- Works two signalling contacts of a contactor: one closes and the other opens as the main carrier moves 7 mm down.
- Datum: x = y = 0 on the slider's axis, z from the panel, at rest.
- Carrier: a socket at x = −13.1 to −7.2, y = ±2.15, z = 72.85 to 77.65 drives it.
- Guides: faces at y = ±3.75 from z = 70 to 95, and a rib at x = 4. A wall stands at x = −4.1, open for the drive.
- Bridges: 5 × 25 × 1 mm, waist 3.4 wide and 7.6 long, lying along y.
- Closing bridge: underside at z = 105.3, carried until it lands after 5 mm. Its spring stands above it.
- Opening bridge: top at z = 63.3, held up on fixed contacts by a spring below; to be pushed off after 2.5 mm.
- Springs: 3.4 mm outside, 2.8 inside, 8 mm long at rest, 0.3 to 1.9 N over the stroke.
- 100,000 a year.

Forces are under 2 N, so the slider's job is timing and insulation. Glass-filled polyester keeps its length when the air is damp, and the switching points depend on that length.

It is a bar 7.4 × 7 mm and 63.6 mm long, with 0.25 to 0.3 mm of play on its guides. Each bridge floats in a window with its spring. The upper sill is at z = 105.3, right under the closing bridge. The lower sill is at z = 65.8, 2.5 mm above the opening bridge, so that contact opens 2.5 mm of travel before the other closes.

The windows are 3.8 mm wide at the bridge's waist, which keeps the bridge from turning or sliding out endways. They widen to 5.3 mm near the spring, where the bridge's full width goes in. Small pegs centre the springs.

A finger 4 × 4.5 mm reaches into the carrier's socket with 0.15 mm of play all round. All windows run along y, so two mould halves form them without side cores. Between them the bar is cored to a 1.8 mm web.

The part in CadQuery (millimetres):

```python
"""Slider."""

import cadquery as cq

DRAFT = 0.6
STROKE = 7
WIPE = 2
FINGER_X, FINGER_Y, FINGER_Z = 28, 2, (73, 77.5)
AUX_SPRING = (0.3, 3.4, 7, 11.5, 8)
AUX_X = 40.6
NO_Z = 98.3
NC_Z = 66.8
STRIP_T = 1.5
AUX_TIP_T = 1
AUX_BRIDGE = (5, 25, 1)
AUX_WAIST = 3.4
SLIDER_W = 7.4
SLIDER_Y = 3.5
NC_WIPE = 2.5
NO_BRIDGE_Z = NO_Z + 2 * AUX_TIP_T + STROKE - WIPE
NC_BRIDGE_Z = NC_Z - STRIP_T - 2 * AUX_TIP_T
AUX_ROOM = AUX_BRIDGE[2] + AUX_SPRING[4]


def pm(half):
    return -half, half


def block(x, y, z):
    """A moulded wall, rib or pocket. It narrows by the draft from the first to the second value along y."""
    origin = (sum(x) / 2, y[0], sum(z) / 2)
    width, length = abs(x[1] - x[0]), abs(z[1] - z[0])
    if y[1] > y[0]:
        root = cq.Workplane("ZX", origin=origin).rect(length, width)
    else:
        root = cq.Workplane("XZ", origin=origin).rect(width, length)
    return root.extrude(abs(y[1] - y[0]), taper=DRAFT)


no, nc = NO_BRIDGE_Z, NC_BRIDGE_Z
slider = (
    block(pm(SLIDER_W / 2), (0, SLIDER_Y), (nc - AUX_ROOM - 1.8, no + AUX_ROOM + 1.8))
    .union(block((FINGER_X - AUX_X, 0), (0, FINGER_Y), FINGER_Z))
    .cut(block(pm(SLIDER_W / 2 - 1.6), (SLIDER_Y, 0.9), (nc + NC_WIPE + 2, no - 2)))
)
for sill, roof, up in ((no, no + AUX_ROOM, 1), (nc + NC_WIPE, nc - AUX_ROOM, -1)):
    slider = (
        slider.cut(block(pm(AUX_WAIST / 2 + 0.2), (SLIDER_Y, 0), (sill - up * 0.04, roof - up)))
        .cut(block(pm(AUX_BRIDGE[0] / 2 + 0.15), (SLIDER_Y, 0), (roof - up * 4, roof + up * 0.04)))
        .union(block(pm(1), (0, 0.7), (roof - up * 0.8, roof + up)))  # spring seat
    )

result = slider.mirror("XZ", union=True)
```
